One pump on a crop-spraying drone feeds four booms. This part splits its flow.

- Flow 8 L/min in, shared equally; pressure up to 5 bar.
- Liquids: pesticides and liquid fertiliser, any brand the renter buys.
- It sits against an upright 5 mm plate with two 4.5 mm holes, 34 mm apart on a level line. The datum is midway between them, on the plate's face.
- The plate reaches 32 mm to each side of the datum and 20 below it.
- The supply hose comes from straight below. Two hoses leave to the left and two to the right.
- All hoses are 8 mm and use straight G1/8 push-in fittings, 14 mm across the flats, with 6 mm of thread.
- 300 are needed a year.

At 300 a year a block milled from bar needs no mould, and polypropylene needs no coating that could be scratched off. Acetal would mill more cleanly, but acids below about pH 4 attack it, and some liquid fertilisers are that acid; polypropylene they leave alone. Neat solvents would swell it, but pesticides made with them are thinned with water for spraying. It is softer than acetal, which does no harm here: 5 bar push a fitting out with less than 80 N, under 1 MPa on its thread.

Fittings of acetal would fail in the same way as a block of it. Whoever chooses them is therefore asked for polypropylene or 316 stainless steel, with the same thread and hexagon.

The block is 64 by 40 by 22 mm, and its sides and lower edge end with the plate behind it. Each end has two G1/8 ports 20 mm apart, so the fittings' hexagons leave at least 3.8 mm between their corners. The outlets continue as 6 mm bores toward the middle. A single 8 mm bore from below crosses them all, so no passage has to be plugged afterwards. The speed is 2.7 m/s in the inlet bore and 1.2 in each outlet.

The ports' axes lie 12 mm off the plate, which leaves 5 mm of wall outside the threads. Two blind M4 threads enter from the back on the centre line, between the rows of bores. They miss the 6 mm bores by 5 mm, so the screws stay dry.

The model, in build123d:

```python
"""Manifold, milled from polypropylene bar. The origin is the brief's datum; y is up, and z points off the plate."""

from build123d import *

CUT = Mode.SUBTRACT
CORNERS = ((1, 1), (-1, 1), (-1, -1), (1, -1))
PITCH = {3: 0.5, 4: 0.7, 5: 0.8, 6: 1}  # metric coarse
G18 = (9.73, 0.907)
MANIFOLD = (64, 40, 22)
MANIFOLD_R = 2
MANIFOLD_TAP = 12.2
PORT_Y, PORT_Z, PORT_BORE, INLET_BORE, PORT_CORE, PORT_DEEP, PORT_THREAD = 10, 12, 6, 8, 8.8, 10, 7.5
MANIFOLD_SCREWS = ((-17, 0), (17, 0))


def turned(points, axis=Axis.Z):
    """The solid of revolution of (radius, length) points."""
    with BuildPart(mode=Mode.PRIVATE) as part:
        with BuildSketch(Plane.XZ if axis == Axis.Z else Plane.XY) as section:
            Polygon(*(points if axis == Axis.Z else [(x, r) for r, x in points]), align=None)
        revolve(axis=axis)
    return part.part


def drill_depth(size, depth):
    """How deep the tap drill's full diameter goes for a thread of that depth."""
    return depth + 2.5 * PITCH[size]


def drilled(diameter, depth):
    """A drilled hole from z = 0 down, with the drill's point."""
    r = diameter / 2
    return turned([(0, 0), (r, 0), (r, -depth), (0, -depth - 0.6 * r)])


def tapped(size, depth):
    """A blind tapped hole from z = 0 down."""
    r, core, end = size / 2, (size - PITCH[size]) / 2, drill_depth(size, depth)
    return turned([(0, 0), (r, 0), (r, -depth), (core, -depth), (core, -end), (0, -end - 0.6 * core)])


def cut_at(tool, *places):
    """Takes the tool out of the part in hand at each place."""
    with Locations(*places):
        add(tool, mode=CUT)


def manifold_ports():
    """Two outlets in each end, then the inlet from below; z outward."""
    length, width, _ = MANIFOLD
    outlets = [Pos(i * length / 2, j * PORT_Y, PORT_Z) * Rot(0, i * 90, 0) for i, j in CORNERS]
    return [*outlets, Pos(0, -width / 2, PORT_Z) * Rot(90, 0, 0)]


def manifold_bores():
    """How wide and deep each port is drilled."""
    return [*[(PORT_BORE, MANIFOLD[0] / 2 - 1)] * 4, (INLET_BORE, MANIFOLD[1] / 2 + PORT_Y + 4)]


def pipe_port():
    """A G1/8 port from z = 0 down."""
    r, core = G18[0] / 2, PORT_CORE / 2
    return turned([(0, 0), (r, 0), (r, -PORT_THREAD), (core, -PORT_THREAD), (core, -PORT_DEEP), (0, -PORT_DEEP - 0.6 * core)])


with BuildPart() as block:
    with BuildSketch():
        RectangleRounded(*MANIFOLD[:2], MANIFOLD_R)
    extrude(amount=MANIFOLD[2])
    cut_at(pipe_port(), *manifold_ports())
    for at, size in zip(manifold_ports(), manifold_bores()):
        cut_at(drilled(*size), at)
    cut_at(tapped(4, MANIFOLD_TAP), *[Pos(x, y, 0) * Rot(180, 0, 0) for x, y in MANIFOLD_SCREWS])

result = block.part
```
